This part ties a small tow plate to a gantry's carriage, so that the plate drags an energy chain along a tray. y runs outward from the inner screw, z up from the underside of the carriage's base plate.

- Base plate's end face: 15.4 mm thick, M6 threads at y = 0 and 22, z = 7.7 mm. The plate ends at y = 35 mm.
- Tray wall in between: y = 50 to 53 mm, its top at z = 8.6 mm. It stands still while the carriage runs along it, so nothing may touch it.
- Tow plate: y = 58 to 157 mm, its top at z = 9.9 mm.
- Load: 150 N along the tray, square to the y-z plane, at y = 88 mm and z = -23 mm, the chain's middle; it reverses with each stroke.
- One per gantry, 24 a year.

The tray wall stands between the two things to be joined, so the stay is an arch. Its underside passes the wall at z = 16 mm, 7.4 mm above the edge. The inner end lies flat on the base plate's end face with two 6.6 mm holes; the outer end stands on the tow plate from y = 66 to 129 mm and is welded there.

The pull acts across the plate, its weak direction, and so sets the thickness. The arch is thinnest over the wall, 24 mm high. In 9.53 mm plate that section has 24 x 9.53² / 6 = 363 mm³, and 150 N on a 46 mm lever gives 19 MPa. The pull also passes 51 mm below the section's middle and twists it, which adds a shear of 150 x 51 / (0.258 x 24 x 9.53²) = 13.6 MPa. Together that is √(19² + 3 x 13.6²) = 30 MPa, low enough for a load that reverses all day. In 6.35 mm plate it would be 43 MPa with 28 MPa of shear, together 65 MPa, and the chain's end would sway more.

A flat S235 profile from the laser does it all, without a bend.

CAD program (build123d, mm):

```python
"""Tow stay. Arches over the tray's wall and stands on the tow plate; heights count from the base plate's underside.

The profile is drawn in x and y: its y is the brief's z, and its x is -340 at the inner screw and falls outward, so x = -340 - the brief's y."""

from typing import NamedTuple
from build123d import *

EZ = Vector(0, 0, 1)
DOWN = (Align.CENTER, Align.CENTER, Align.MAX)
CLEAR = {3: 3.4, 4: 4.5, 5: 5.5, 6: 6.6, 8: 9, 10: 11, 12: 13.5, 16: 17.5, 20: 22, 24: 26}


class Holes(NamedTuple):
    """Like holes: size, mouths, direction and depth; pitch if tapped, sink if countersunk."""
    d: float
    at: list
    along: Vector
    depth: float
    pitch: float = 0
    blind: bool = False
    sink: float = 0
    reamed: bool = False


def drilled_plate(d, points, t, **more):
    return Holes(d, [(*p, t / 2) for p in points], -EZ, t, **more)


def grid(xs, ys):
    return [(x, y) for x in xs for y in ys]


def pair(half, about=0):
    return about - half, about + half


T6 = 6.35
T10 = 9.53
G13 = 12.25
G16 = 15.4


class Guide(NamedTuple):
    wide: float
    high: float
    pitch: float
    screw: int
    head: tuple  # counterbore
    total: float  # rail's seat to block's top
    block: tuple  # width, length, steel length, flange, ground clearance
    bolts: list
    bolt: int


GUIDE25 = Guide(23, 22, 60, 6, (11, 9), 36, (70, 84, 58, 14, 5.5), grid(pair(22.5), pair(28.5)), 8)
CARRIAGE_BOX_AT = (205, 3175)
TONGUE = (207, 23)
TONGUE_R = 53
BEAM = (152.4, 203.2)
BEAM_Z0 = 2668
BEAM_TOP = BEAM_Z0 + BEAM[1]
Y_RAIL_Z = BEAM_TOP + G13
BASE_Z = Y_RAIL_Z + GUIDE25.total
LOOP_CHAIN = (96, 46, 58, 187)
LOOP_V = -449
LOOP_TOP = CARRIAGE_BOX_AT[1] + TONGUE[1] + TONGUE_R + LOOP_CHAIN[1] / 2
LOOP_FOOT = LOOP_TOP - 2 * LOOP_CHAIN[3]
TOW_PLATE = (400, 497, -497, -398)
TOW_PLATE_Z = LOOP_FOOT + LOOP_CHAIN[1] / 2
STAY_SCREWS = grid((-362, -340), [G16 / 2])  # tie the tow bracket to the base plate's end
LEAD_IN = 0.5


def drill(*tables):
    """Cuts the holes; a blind thread's core runs on by three pitches."""
    for h in tables:
        with Locations(*[Plane(p, z_dir=-h.along) for p in h.at]):
            Cylinder(h.d / 2, h.depth, align=DOWN, mode=Mode.SUBTRACT)
            if h.pitch and h.blind:
                Cylinder(round(h.d - h.pitch, 1) / 2, h.depth + 3 * h.pitch, align=DOWN, mode=Mode.SUBTRACT)
            if h.sink:
                with Locations((0, 0, LEAD_IN)):  # runs out through a face that rises beside the hole
                    Cone(0, h.sink / 2 + LEAD_IN, h.sink / 2 + LEAD_IN, align=DOWN, mode=Mode.SUBTRACT)


def outline(points):
    """A polygon through the points, whichever way round they run."""
    area = sum(p[0] * q[1] - q[0] * p[1] for p, q in zip(points, points[1:] + points[:1]))
    return Polygon(*(points if area > 0 else points[::-1]), align=None)


def flat_plate(points, t, holes=()):
    with BuildPart() as plate:
        with BuildSketch():
            outline(points)
        extrude(amount=t / 2, both=True)
        drill(*holes)
    return plate.part


STAY_HOLES = [drilled_plate(CLEAR[6], STAY_SCREWS, T10)]

foot, front, back = TOW_PLATE_Z + T6 - BASE_Z, LOOP_V - 20, TOW_PLATE[3] - 8

result = flat_plate([(front, foot), (back, foot), (back + 6, 16), (-382, 16), (-378, -3), (-328, -3), (-328, 18), (-368, 40), (front + 40, 40), (front, 22)], T10, STAY_HOLES)
```
